- Top of a server; comes off by hand for changing fans, pulled back and up.
- Datum: middle of the chassis floor's front edge, underside; x right, y back, z up, in mm.
- Rests at z = 175 on the front and rear panels; top no higher than 176.5.
- Fits between the left wall (x = -217.5) and a lip at x = 202.5.
- Along the left wall, a flange of the front panel reaches back to y = 15 and up to z = 171; the cover's side flange must start behind it.
- Pins, 4 mm thick, cross both side edges at y = 80, 330, 560, z = 168.5. They must hold it against straight lifting and let go within 15 mm of slide.
- Latch: snaps into an opening 55.6 wide, centred on x = 5, y 39 to 106.8, with a 26 mm wide notch to y = 33. It stops the slide.
- An air baffle is fixed underneath, y 273 to 288.
- Rear panel's outer face: y = 639.5.
- Must make electrical contact where it rests. 4,000 a year.

The cover has to hook itself down and yet come away in one pull. Slots in its side flanges, slanted at 30°, do both. Each pin lies 6.5 mm above the flange's lower edge, so its centre gets there after 6.5 / sin 30° = 13 mm. The slots are 5.4 mm wide for 4 mm pins, so the cover's weight rests on the panels and not on the pins.

It is 1 mm galvanised steel, punched and folded, about 2.2 kg. The flanges are 14 mm deep at the sides and 12 mm at the rear, where they overlap the rear panel. There is 0.3 mm of play at each side.

The baffle is spot-welded on before coating. Powder goes on the outside only; inside, the bare zinc makes the electrical contact.

The latch's opening is cut in the same punching, and the latch snaps into it without screws.

CAD program (CadQuery, mm):

```python
"""Cover."""

import cadquery as cq

W, H, L = 437, 176, 640
T, R = 1, 1  # sheet and inside bend radius
WALL = W / 2 - T  # inner face of the side walls
FLANGE = 15
LIP_X = 202.5
COVER_PINS, COVER_PIN_Z, COVER_RAMP = (80, 330, 560), 168.5, 30
LATCH_X = 5


def block(x, y, z):
    """A box between the given limits."""
    return cq.Workplane("XY", origin=(x[0], y[0], z[0])).box(
        x[1] - x[0], y[1] - y[0], z[1] - z[0], centered=False
    )


# outer faces of the bent sheet
left, right = -WALL + 0.3, LIP_X - 0.3
back = L + 1.5 * T

# top with the two side flanges
span = (FLANGE + 2, L - 30)
sides = (
    block((left, right), span, (H - 14, H))
    .edges("|Y and >Z")
    .fillet(R + T)
    .cut(block((left + T, right - T), span, (H - 14, H - T)).edges("|Y and >Z").fillet(R))
)

# top with the back flange
span = (left + T + R, right - T - R)
rear = (
    block(span, (0.3, back), (H - 12, H))
    .edges("|X and >Y and >Z")
    .fillet(R + T)
    .cut(block(span, (0.3, back - T), (H - 12, H - T)).edges("|X and >Y and >Z").fillet(R))
)

cover = sides.union(rear)

# slanted slots hook under the tub's pins, and put no weight on them
slot = (
    cq.Workplane("YZ")
    .center(2.6 - 11, 0.3)
    .rect(22, 5.4)
    .extrude(W / 2, both=True)
    .rotate((0, 0, 0), (1, 0, 0), COVER_RAMP)
)
for y in COVER_PINS:
    cover = cover.cut(slot.translate((0, y, COVER_PIN_Z)))

# latch opening
for width, y in ((55.6, (39, 106.8)), (26, (33, 39))):
    cover = cover.cut(block((LATCH_X - width / 2, LATCH_X + width / 2), y, (H - T, H)))

result = cover
```
